Design the seat that keeps a 7.4 kg battery in place on the flat base plate of a mobile robot, both in use and in a van that brakes at up to 1 g. The battery stands upright, 180 mm wide (x), 140 deep (y) and 220 high, and staff lift it straight up by hand to change it. From the battery's centre, the plate has 5.5 mm holes at x = ±72, y = ±50, and slots for two 25 mm hold-down straps at x = ±42 that reach from y = ±70.25 to ±75.25; the straps must run up outside the seat. It is used indoors, and 150 are made a year.

A shallow tray locates the battery at its foot and leaves the straps to hold it down. It is one laser-cut blank of 1.5 mm steel with four sides folded up and the corners left open, so it needs no welding. Zinc plating covers it.

Inside it measures 184 x 142.5 mm. That gives the battery 2 mm of play at each end and 1.25 at front and back, enough to drop it in by hand. The outside is 145.5 mm deep, which leaves 2.5 mm of each slot open for the strap.

The sides stand 30 mm high. If one short side took the whole 1 g, 73 N at its top edge, the fold would see 73 × 28.5 = 2,080 N mm. Over 136 mm of 1.5 mm sheet that is 41 MPa. Four 5 mm holes over those in the plate take press-in studs, so that the nuts go on from below.

The part in CadQuery (millimetres):

```python
"""Battery cradle."""

import cadquery as cq

BATTERY = (180, 140, 220)
CRADLE_T = 1.5
CRADLE_WALL = 30
CRADLE_STUDS = [(x, y) for x in (-72, 72) for y in (-50, 50)]


def block(width, length, z, radius):
    """A block standing on height z, its two long bottom edges rounded."""
    return (
        cq.Workplane("XY", origin=(0, 0, z))
        .box(width, length, CRADLE_WALL, centered=(True, True, False))
        .edges("|Y and <Z")
        .fillet(radius)
    )


def folded(width, length, t):
    """A sheet t thick folded up at both sides, width between the middles of its walls; every bend has an inner radius of t."""
    return block(width + t, length, 0, 2 * t).cut(block(width - t, length, t, t))


x, y, t = (BATTERY[0] + 4 + CRADLE_T) / 2, (BATTERY[1] + 1 + CRADLE_T) / 2 + 0.75, CRADLE_T
cradle = (
    folded(2 * x, 2 * (y - 4), t)
    .union(folded(2 * y, 2 * (x - 4), t).rotate((0, 0, 0), (0, 0, 1), 90))
    .faces("<Z")
    .workplane(origin=(0, 0, 0))
    .pushPoints(CRADLE_STUDS)
    .hole(5)
)

result = cradle
```
